Two folding blades must be joined to a drone's motor. Measure from the motor's top face, on the rotor's axis.

- Propeller: 1,372 mm across; each blade is 644 mm from pivot to tip and weighs 0.21 kg.
- Blade root: eye 34 mm across and 12 mm thick, shank 32 mm wide, on a 1 mm washer of 32 mm. Pivot screw: M8.
- A strap, 3.4 mm thick, ties the tops of both pivot screws. Its underside lies 15 mm above the surface that carries the washers.
- Blades must fold at least 85° either way, and stop before they strike each other.
- Motor: four M5 threads, ±12 mm along the blades and ±11 mm across. The shaft's head, 22 mm wide, stands 3 mm proud.
- Loads: 500 N lift, 30 N m, 2,600 rpm.
- Spray and dust; 1,000 a year.

Half of 1,372 mm less 644 mm puts each pivot 42 mm from the axis. The hub is a bar with round ends, 34 mm wide to match the blade eyes, milled from 7075-T6.

Taking a blade's centre of mass as 0.3 m out, it pulls with 0.21 × 0.3 × 272² = 4.7 kN. Its 250 N of lift, about 0.48 m from the axis, adds some 110 N m at the pivot. Bar and strap carry that as a couple 20.7 mm apart: 5.3 kN. At worst the bar sees 10 kN on (34 − 8) × 8 mm, or 48 MPa, so 8 mm is thick enough.

A block 16 mm high and 2 × (42 − 16) = 52 mm long stands in the middle. Its end faces stop the shanks at 90° either way. Stops at 100° would be too late: two blades folded to the same side would then lean 10° toward each other and cross 42 / sin 10° = 242 mm from their pivots, so they would strike before they reached the stops. At 90° they lie parallel, 84 mm apart. At their widest they measure 97 mm, but there one blade's trailing edge lies some 17 mm below the other's leading edge, so they stay clear. The end faces are hollowed down to the bar, to a radius of 17.5 mm round each pivot, which leaves the eyes 0.5 mm of room. Four M5 heads are sunk into the block, and a recess 3.3 mm deep underneath takes the shaft's head.

All faces that the blades bear on are cut in one set-up, so both blades track in one plane.

The model, in CadQuery:

```python
"""Blade hub."""

import math
import cadquery as cq

BOTH = (1, -1)
CLEARANCE = {3: 3.4, 4: 4.5, 5: 5.5, 6: 6.6, 8: 8.4}


def sin(degrees):
    return math.sin(math.radians(degrees))


def cos(degrees):
    return math.cos(math.radians(degrees))


HUB_SCREWS = [(sx * 12, sy * 11) for sx in BOTH for sy in BOTH]
PIVOT_X = 42
EYE_D = 34
SHANK_HALF = 16
HUB_BAR, HUB_BLOCK, HUB_SEAT, HUB_RECESS = 8, 16, 10.5, (22, 3.3)  # heights; the recess takes the shaft's head
BLADE_RANGE = 90  # two blades folded to the same side then lie parallel
HUB_STOP = PIVOT_X - (SHANK_HALF - EYE_D / 2 * cos(BLADE_RANGE)) / sin(BLADE_RANGE)
HUB_PIVOTS = [(s * PIVOT_X, 0) for s in BOTH]
HUB_THREAD = 8
HUB_COUNTERBORE = 9.5
HUB_HOLLOW = EYE_D / 2 + 0.5  # radius round each pivot to which the block's ends are hollowed, clear of the eyes


def make_blade_hub():
    bar = cq.Workplane("XY").slot2D(2 * PIVOT_X + EYE_D, EYE_D).extrude(HUB_BAR)
    block = cq.Workplane("XY").box(2 * HUB_STOP, EYE_D, HUB_BLOCK, centered=(True, True, False))
    hollows = cq.Workplane("XY", origin=(0, 0, HUB_BAR)).pushPoints(HUB_PIVOTS).circle(HUB_HOLLOW).extrude(HUB_BLOCK)
    recess = cq.Workplane("XY").circle(HUB_RECESS[0] / 2).extrude(HUB_RECESS[1])
    return (
        bar.union(block)
        .cut(hollows)
        .cut(recess)
        .copyWorkplane(cq.Workplane("XY", origin=(0, 0, HUB_BLOCK)))
        .pushPoints(HUB_SCREWS)
        .cboreHole(CLEARANCE[5], HUB_COUNTERBORE, HUB_BLOCK - HUB_SEAT)
        .copyWorkplane(cq.Workplane("XY", origin=(0, 0, HUB_BAR)))
        .pushPoints(HUB_PIVOTS)
        .hole(HUB_THREAD)
    )


result = make_blade_hub()
```
